The front of a survey drone's fuselage covers the battery plug's leads and takes knocks when the aircraft is carried and stowed. The rest of the fuselage is a thin-walled shell behind it.

Sizes in mm from the hub centre on the belly plate's top face; x right as seen from in front, y aft, z up:
- The rear shell starts at y -88. Its outside is 158 wide up to z 77 and 154 above that; its walls are 1.8 thick. The two must stay flush.
- Belly plate: M3 at (±77.5, -115), from below. Under the nose it has openings of 60 x 22 at (0, -121) and 22 x 16 at (±56, -116).
- Top cover: rests at z 125, with an M3 at (0, -157.5).
- Two arm stubs, 22 diameter, at z 102, run forward from x ±8 at 30° to the y axis.
- Battery leads, 5 thick, bend forward to y -127 between z 20 and 105.
- Water must not collect inside.

Yearly need: 100.

The leads need a deep, hollow front, and two arms pass through it at an angle. I sinter it in PA12 with 1.8 mm walls, 1.5 mm where the front leans most, which needs no mould and leaves the facets free.

The front leans forward from about y -142 at the belly to -165 at the rim, which clears the leads and gives the front cover screw a place. Alone, that screw's boss would meet the front wall only along its lowest 4 mm, at most 0.9 mm deep, and 0.4 N m from the screw would load this root with about 50 MPa, all that sintered PA12 bears. So a web 9 mm wide joins the boss to the wall over its full 9 mm height, and the same torque loads the root with about 3 MPa. Tongues 1.5 mm thick reach 5 mm behind the rear shell's walls, with 0.2 mm of play, and keep the seam flush without screws.

Round the foot's corners runs a bumper with 3 mm walls (1.8 mm at its bevelled top edge), thicker than the rest because the nose is widest there and gets knocked from the side. Two 5 mm eyes drain it down to 3.5 mm above the belly plate; the rest leaves through the plate's openings.

Where the upper body reaches further forward than the part below, sloping facets close the corners from underneath. A 2.5 mm hole above each facet lets water out. The triangles in the forehead are grooves 0.6 mm deep.

The model, in build123d:

```python
"""Nose shell. Front of the fuselage, over the battery plug and its leads.

z counts from the ground here: the belly plate's top face, the brief's z 0, is at 327.
"""

import functools
from build123d import *

ARM_Z = 429  # height of the arm axes
CORNER_SHIFT = 8  # the four corner arms start this far beside the keel line
ARMS = [
    ("front right", CORNER_SHIFT, -60, False, -1, -36),
    ("right", 0, 0, True, 1, -30),
    ("rear right", CORNER_SHIFT, 60, False, -1, 108),
    ("rear left", -CORNER_SHIFT, 120, False, 1, 107),
    ("left", 0, 180, True, -1, 50),
    ("front left", -CORNER_SHIFT, 240, False, 1, -63),
]
STUB_D = 22
BLOCK_R = {True: 60, False: 86}  # middle of a side and of a corner root block
SHEET_T = 2
BELLY_Z = 325
SHELL_Z = BELLY_Z + SHEET_T
BRACE_H = 75
LOWER_Z = SHELL_Z + BRACE_H
WAIST_Z = LOWER_Z + SHEET_T
RIM_Z = 452
WALL = 1.8
BAY_HALF, BAY_FRONT, REAR_Y = 79, -93, 113
HUB_SIDE, HUB_CORNER, HUB_END = 77, 93.5, 43
NOSE = [
    (SHELL_Z, -141, (38, -139.5), (56, -132)),
    (343, -142, (17, -141), (55, -131)),
    (400, -143, (17, -142), (55, -131)),
    (422, -158, (26, -153), (48, -127)),
    (RIM_Z, -165, (52, -155), (49, -125)),
]
RIDGE_HALF = 6  # flat along the ridge
KEEL = [(SHELL_Z, (18, -142.5), (39, -141.6)), (346, (9, -147), (20, -143.5)), (408, (9, -147), (20, -143.5))]
LIP, LIP_TOP = [(40, -141), (84, -121), (84, -108), (BAY_HALF, -89)], 341  # bumper under the nose
EYE = (68, 333, 5)  # x, z and diameter of the drain eyes in the bumper
BROW = [(10, 447), (38, 447), (16, 425)]  # triangles drawn in the forehead by a groove
GROOVE_W, GROOVE_DEPTH = 1.2, 0.6
GUSSET_X, GUSSET_DROP, WEEP = 53, 18, (57, 408, 2.5)  # facet under the hub's front corners; x, z and diameter of the hole over it
STUB_BOSS = (26, 8)  # collar on the shoulder
SHOULDER_X, SHOULDER_HALF, SHOULDER_END, SHOULDER_Z = 101, 30, 17, 408  # bulge round each side arm
INSERT_D, INSERT_L, INSERT_BOSS = 4, 5, 9
SEAM_Y, SEAM_GAP, LAP_L, LAP_T = -88, 0.2, 5, 1.5  # the nose's tongues lie behind the body's walls
NOSE_RIM = [(0, -157.5)]
NOSE_SKIRT = [(-77.5, -115), (77.5, -115)]
SMA_PANEL = 2
UP = (Align.CENTER, Align.CENTER, Align.MIN)
DOWN = (Align.CENTER, Align.CENTER, Align.MAX)


def outline(points, plane=Plane.XY, inset=0, radius=0):
    """A polygon on a plane, drawn in by inset, its corners rounded."""
    with BuildSketch(plane) as sketch:
        Polygon(*points, align=None)
        if inset:
            offset(amount=-inset, kind=Kind.INTERSECTION)
        if radius:
            fillet(sketch.vertices(), radius)
    return sketch.sketch


def both_sides(points):
    """The whole outline from its half on +x."""
    return list(points) + [(-x, y) for x, y in reversed(points) if x]


def level(z):
    return Plane.XY.offset(z)


def facing(point, normal):
    return Plane(origin=point, z_dir=normal)


def bore(plane, points, d, depth):
    """Flat-bottomed holes that go from a plane into the piece."""
    with Locations(plane), Locations(*points):
        Cylinder(d / 2, depth, align=DOWN, mode=Mode.SUBTRACT)


def groove(points, normal=(0, -1, 0)):
    """A seam line through points that lie on a face."""
    for start, end in zip(map(Vector, points), map(Vector, points[1:])):
        with Locations(Plane(origin=(start + end) / 2, x_dir=(end - start).cross(Vector(normal)), z_dir=end - start)):
            Box(GROOVE_W, 2 * GROOVE_DEPTH, (end - start).length + GROOVE_W / 2, mode=Mode.SUBTRACT)


def underside(z):
    """A plane that looks down; its y runs against the piece's."""
    return Plane(origin=(0, 0, z), x_dir=(1, 0, 0), z_dir=(0, 0, -1))


def flipped(points):
    return [(x, -y) for x, y in points]


BAY_PLAN = both_sides([(BAY_HALF, BAY_FRONT), (BAY_HALF, REAR_Y)])
HUB_PLAN = both_sides([(HUB_END, -REAR_Y), (HUB_SIDE, -HUB_CORNER), (HUB_SIDE, HUB_CORNER), (HUB_END, REAR_Y)])


def nose_sections(inset):
    return [outline(both_sides([(RIDGE_HALF, ridge), face, cheek, (cheek[0], -80)]), level(z), inset) for z, ridge, face, cheek in NOSE]


def keel_sections(inset):
    return [outline(both_sides([facet, flank, (flank[0], -125)]), level(z), inset) for z, facet, flank in KEEL]


def shoulder_sections(side, inset):
    """The bulge round a side arm, from inside the wall to its end face."""
    rows = [(HUB_SIDE - 4, SHOULDER_HALF, RIM_Z), (HUB_SIDE + 11, SHOULDER_HALF - 4, RIM_Z), (SHOULDER_X - inset, SHOULDER_END, ARM_Z + 15)]
    return [outline(both_sides([(half - 6, SHOULDER_Z), (half, SHOULDER_Z + 8), (half, top - 7), (half - 4, top)]), Plane.YZ.offset(side * x), inset) for x, half, top in rows]


@functools.cache
def fuselage_skin():
    """Faceted sleeve round the frame: nose, battery bay, and the hub that the arms pass through."""
    with BuildPart() as part:
        extrude(outline(BAY_PLAN, level(SHELL_Z), radius=2), WAIST_Z - SHELL_Z)
        extrude(outline(HUB_PLAN, level(WAIST_Z)), RIM_Z - WAIST_Z)
        loft(nose_sections(0), ruled=True)
        loft(keel_sections(0), ruled=True)
        loft([outline(both_sides(LIP), level(z), inset) for z, inset in ((SHELL_Z, 0), (LIP_TOP - 4, 0), (LIP_TOP, 3))], ruled=True)
        for side in (1, -1):
            loft(shoulder_sections(side, 0), ruled=True)
            with Locations(facing((side * SHOULDER_X, 0, ARM_Z), (side, 0, 0))):
                Cylinder(STUB_BOSS[0] / 2, STUB_BOSS[1], align=UP)
        # The room inside
        extrude(outline(BAY_PLAN, level(SHELL_Z), WALL), WAIST_Z - SHELL_Z - WALL, mode=Mode.SUBTRACT)
        extrude(outline(HUB_PLAN, level(WAIST_Z - WALL), WALL), RIM_Z - WAIST_Z + WALL, mode=Mode.SUBTRACT)
        loft(nose_sections(WALL), ruled=True, mode=Mode.SUBTRACT)
        loft(keel_sections(WALL), ruled=True, mode=Mode.SUBTRACT)
        extrude(outline(both_sides([*LIP[:3], (BAY_HALF - 1, -85)]), level(SHELL_Z), 3), LIP_TOP - SHELL_Z - 3, mode=Mode.SUBTRACT)
        for side in (1, -1):
            loft(shoulder_sections(side, SMA_PANEL), ruled=True, mode=Mode.SUBTRACT)
        with Locations(*[Location((arm[1], 0, ARM_Z), (0, 0, arm[2])) * Pos(BLOCK_R[arm[3]] + 35, 0, 0) for arm in ARMS]):
            Cylinder(STUB_D / 2 + 0.4, 36, rotation=(0, 90, 0), mode=Mode.SUBTRACT)
    return part.part


def insert_bosses(plane, points):
    """Bosses behind a plane, bored for threaded inserts."""
    with Locations(plane), Locations(*points):
        Cylinder(INSERT_BOSS / 2, INSERT_L + 4, align=DOWN)
    bore(plane, points, INSERT_D, INSERT_L + 2)


skin = fuselage_skin()
with BuildPart() as part:
    split(skin, bisect_by=Plane.XZ.offset(SEAM_GAP - SEAM_Y), keep=Keep.TOP)
    insert_bosses(underside(SHELL_Z), flipped(NOSE_SKIRT))
    for wall, front, low, high in ((BAY_HALF, BAY_FRONT + 1, LIP_TOP + 4, WAIST_Z - 6), (HUB_SIDE, -HUB_CORNER - 0.5, WAIST_Z + 2, ARM_Z - 8)):
        with Locations(*[(side * (wall - WALL - SEAM_GAP - LAP_T / 2), front, low) for side in (1, -1)]):
            Box(LAP_T, SEAM_Y + LAP_L - front, high - low, align=(Align.CENTER, Align.MIN, Align.MIN))
    (low, low_ridge, low_face, _), (high, ridge, face, _) = NOSE[-2:]
    # The front cover screw's boss, and the web that joins it to the leaning wall over its full height
    boss_y, foot = NOSE_RIM[0][1], RIM_Z - INSERT_L - 4
    web = [(ridge + (low_ridge - ridge) * (high - z) / (high - low) + WALL / 2, z) for z in (high, foot)]
    extrude(outline([(boss_y, high), *web, (boss_y, foot)], Plane.YZ), INSERT_BOSS / 2, both=True)
    insert_bosses(level(RIM_Z), NOSE_RIM)
    corner = lambda x: -REAR_Y + (x - HUB_END) * (REAR_Y - HUB_CORNER) / (HUB_SIDE - HUB_END)

    def on_brow(x, z):
        up = (z - low) / (high - low)
        y, edge_x, edge_y = (a + (b - a) * up for a, b in zip((low_ridge, *low_face), (ridge, *face)))
        return x, y + (edge_y - y) * (abs(x) - RIDGE_HALF) / (edge_x - RIDGE_HALF), z

    for side in (1, -1):
        # The facet that closes the hub's corner from below, and the hole over it
        back, end = BAY_FRONT + 1, HUB_SIDE - 1
        rows = [(WAIST_Z - GUSSET_DROP, BAY_FRONT + 0.5, BAY_FRONT + 0.5), (WAIST_Z, corner(GUSSET_X), corner(end)), (WAIST_Z + WALL, corner(GUSSET_X) + 0.5, corner(end) + 0.5)]
        loft([outline([(side * x, y) for x, y in ((GUSSET_X, inner), (end, outer), (end, back), (GUSSET_X, back))][::side], level(z)) for z, inner, outer in rows], ruled=True)
        bore(Plane.XZ.offset(2 - corner(WEEP[0])), [(side * WEEP[0], WEEP[1])], WEEP[2], 6)
        # A triangle in the forehead
        groove([on_brow(side * x, z) for x, z in BROW + BROW[:1]])
    # Drain eyes in the bumper
    bore(Plane.XZ.offset(-LIP[0][1]), [(side * EYE[0], EYE[1]) for side in (1, -1)], EYE[2], 19)

result = part.part
```
